A drone's rotor arm folds sideways by 112 degrees, and this piece is the moving half of its hinge. Datum: the fixed half's flange face, x = 0, on the arm's axis; x outward, z up.

- Pivot: a vertical M5 bolt at x −7, y 19.5, between lugs whose inner faces are at z ±19.
- The fixed half has a half shell on the −y side, bore radius 18.8 mm about y = 0.17, to x = 47. Outside it has half of a 44 mm right-hand thread, 4 mm pitch, to x = 20, with 30 degree flanks and grooves 1.2 mm deep that cross the top at x = 2, 6, 10, 14 and 18. Then comes a 41 mm barrel with a 7 degree cone from x = 39.7 to 46.1 and a 30 degree lead-in to 47. Your piece completes thread and cone on +y.
- A locking sleeve screws over both and slides off outward; its narrowest bore is 37.6 mm. A 1.5 mm O-ring in it, in a 39.6 mm groove at x = 58, grips your piece and keeps the sleeve from walking.
- Carbon tube, 32 mm outside, starting at x = 3.
- Cables need a 24 mm passage.

The rotor lifts 117 N at x = 478. Wet, dusty work; 18,000 a year.

At the flange the arm brings 117 N x 478 mm = 56 N m. Half a thread, a cone, an ear and a tube socket in one piece call for moulding, and PA6-GF30 has the stiffness. One slide forms the socket, another the face at the flange.

The body is 37.2 mm across, so it beds in the half shell and passes the sleeve. Its socket holds 63 mm of tube. The bore tapers from 33.3 to 32.2 mm for the core, which leaves room for epoxy, while eight narrow parallel lands at 32.1 mm centre the tube. Two countersunk rivet holes on the −y side back up the bond. Their heads sink below the surface, because the half shell closes over them.

The ear is 37.4 mm high between the lugs, and its 5.1 mm pivot hole is drilled after moulding. A 30 degree ramp at the outer end lifts a hanging sleeve back on. A second one ends the cone at x = 44.1 and lifts the sleeve over its tip.

CAD program (CadQuery, mm):

```python
"""Hinge knuckle."""

import math
import cadquery as cq

DRAFT = 0.6
TUBE_D = 32
PIVOT, PIVOT_D = (-7, 19.5), 5.1
LUG_GAP = 19
EAR_R = 5.5
KNUCKLE_R, KNUCKLE_L, TUBE_STOP, TUBE_PLAY = 18.6, 66, 3, 0.1
RIVETS, RIVET_D, RIVET_HEAD_D, RIVET_HEAD_T, RIVET_SEAT = (20, 38), 3.2, 5.6, 1.2, 18.3  # heads 0.3 below the surface, under the half shell
SHELL_L, SHELL_R, SHELL_TIP_R, WEDGE = 47, 20.5, 19.6, 7
RAMP = 30
KNUCKLE_RAMP = 1.3
THREAD_D, THREAD_BORE, THREAD_PITCH, THREAD_FLANK, THREAD_END = 44, 42, 4, 30, 20
THREAD_PLAY = 0.2
CABLE_WAY_D = 24

XY, YZ = cq.Plane.named("XY"), cq.Plane.named("YZ")


def tan(angle):
    return math.tan(math.radians(angle))


def rect(x0, x1, y0, y1):
    return [(x0, y0), (x1, y0), (x1, y1), (x0, y1)]


def prism(outline, z0, z1, draft=0.0):
    """An outline at z0, extruded to z1 and narrowing by the draft."""
    solid = cq.Workplane("XY").polyline(outline).close().extrude(abs(z1 - z0), taper=draft)
    if z1 < z0:
        solid = solid.mirror("XY")
    return solid.translate((0, 0, z0))


def post(at, d, z0, z1, draft=0.0, on=XY):
    """A round boss or pin of diameter d at z0, narrowing by the draft to z1."""
    base, length = cq.Plane((*at, z0), (1, 0, 0), (0, 0, z1 - z0)), abs(z1 - z0)
    if draft:
        solid = cq.Solid.makeCone(d / 2, d / 2 - length * tan(draft), length)
    else:
        solid = cq.Solid.makeCylinder(d / 2, length)
    return solid.moved(cq.Location(on) * cq.Location(base))


def turned(profile, on=XY):
    """A (radius, height) profile revolved about the plane's normal."""
    solid = cq.Workplane("XZ").polyline(profile).close().revolve(360, (0, 0, 0), (0, 1, 0))
    return cq.Workplane(obj=solid.val().moved(cq.Location(on)))


def groove_width(depth):
    """Of the lock's thread, so far under its pitch line."""
    return (THREAD_PITCH + THREAD_PLAY) / 2 - 2 * depth * tan(THREAD_FLANK)


PITCH_R = (THREAD_D + THREAD_BORE) / 4
GROOVE_DEEP = (THREAD_D - THREAD_BORE) / 4 + THREAD_PLAY


def thread_groove(start, angle):
    """A stretch of the groove cut inward; start is its angle along the helix from z = 0."""
    helix = cq.Wire.makeHelix(THREAD_PITCH, THREAD_PITCH * angle / 360, PITCH_R)
    profile = [(PITCH_R - depth, -s * groove_width(depth) / 2) for s in (-1, 1) for depth in (s * GROOVE_DEEP, -s * GROOVE_DEEP)]
    groove = cq.Workplane("XZ").polyline(profile).close().sweep(helix, isFrenet=True)
    return groove.rotate((0, 0, 0), (0, 0, 1), start).translate((0, 0, THREAD_PITCH * start / 360))


def on_wedge(r):
    return r, SHELL_L - (r - SHELL_TIP_R) / tan(WEDGE)


def threaded_half():
    """Half of the lock's barrel on the +y side: a coarse trapezoid thread, then the cone that the sleeve wedges."""
    crest = THREAD_D / 2
    barrel = (
        turned([(0, 0), (crest, 0), (crest, THREAD_END), (SHELL_R, THREAD_END + 1.2), on_wedge(SHELL_R),
                on_wedge(SHELL_TIP_R + KNUCKLE_RAMP * tan(WEDGE) / (tan(RAMP) - tan(WEDGE))),
                (SHELL_TIP_R - KNUCKLE_RAMP, SHELL_L), (0, SHELL_L)])
        .rotate((0, 0, 0), (0, 0, 1), -90)
        .intersect(prism(rect(-30, 30, 0.2, 30), -5, SHELL_L + 1))
    )
    for k in range(6):
        barrel = barrel.cut(thread_groove(360 * k - 10, 200))
    return barrel.val().moved(cq.Location(cq.Plane((0, 0, 0), (0, 0, -1), (1, 0, 0))))


RIVET_SEATS = [cq.Plane.named("XZ", (x, -RIVET_SEAT, 0)) for x in RIVETS]
machined = True

x, y = PIVOT
land = (TUBE_D + TUBE_PLAY) / 2

ear_sketch = (
    cq.Sketch()
    .push([PIVOT])
    .circle(EAR_R)
    .reset()
    .polygon([(x, y - EAR_R), (0, y - 7), (2, y - 7), (2, y + 1), (x + 2, y + 5.1), (x, y - EAR_R)])
    .clean()
)
ear = cq.Workplane("XY").placeSketch(ear_sketch).extrude(LUG_GAP - 0.3, taper=DRAFT)

knuckle = (
    turned([(0, 0), (KNUCKLE_R, 0), (KNUCKLE_R, KNUCKLE_L - KNUCKLE_RAMP / tan(RAMP)),
            (KNUCKLE_R - KNUCKLE_RAMP, KNUCKLE_L), (0, KNUCKLE_L)], YZ)
    .union(threaded_half())
    .union(ear)
    .union(ear.mirror("XY"))
    .cut(post((0, 0), TUBE_D + 1.3, KNUCKLE_L, TUBE_STOP, 0.52, YZ))
    .cut(post((0, 0), CABLE_WAY_D + 0.4, TUBE_STOP, 0, 3, YZ))
)
for s in (-1, 1):
    knuckle = (
        knuckle
        .cut(post(PIVOT, PIVOT_D - 0.3, s * LUG_GAP, 0, DRAFT))
        .cut(prism(rect(-2.8, -0.2, y - 4.4, y + 0.6), s * LUG_GAP, s, DRAFT))
    )

# Eight parallel lands centre the tube in its epoxy
strip = [(TUBE_STOP - 1, land), (KNUCKLE_L - 3, land), (KNUCKLE_L - 1, land + 0.8), (TUBE_STOP - 1, land + 0.8)]
for k in range(8):
    knuckle = knuckle.union(prism(strip, -0.75, 0.75).rotate((0, 0, 0), (1, 0, 0), 45 * k + 22.5))

if machined:
    knuckle = knuckle.cut(post(PIVOT, PIVOT_D, -LUG_GAP, LUG_GAP))
    for seat in RIVET_SEATS:
        knuckle = (
            knuckle
            .cut(post((0, 0), RIVET_D + 0.1, 0, -5, on=seat))
            .cut(post((0, 0), RIVET_HEAD_D + 2, 1, -RIVET_HEAD_T, 45, seat))
        )

result = knuckle
```
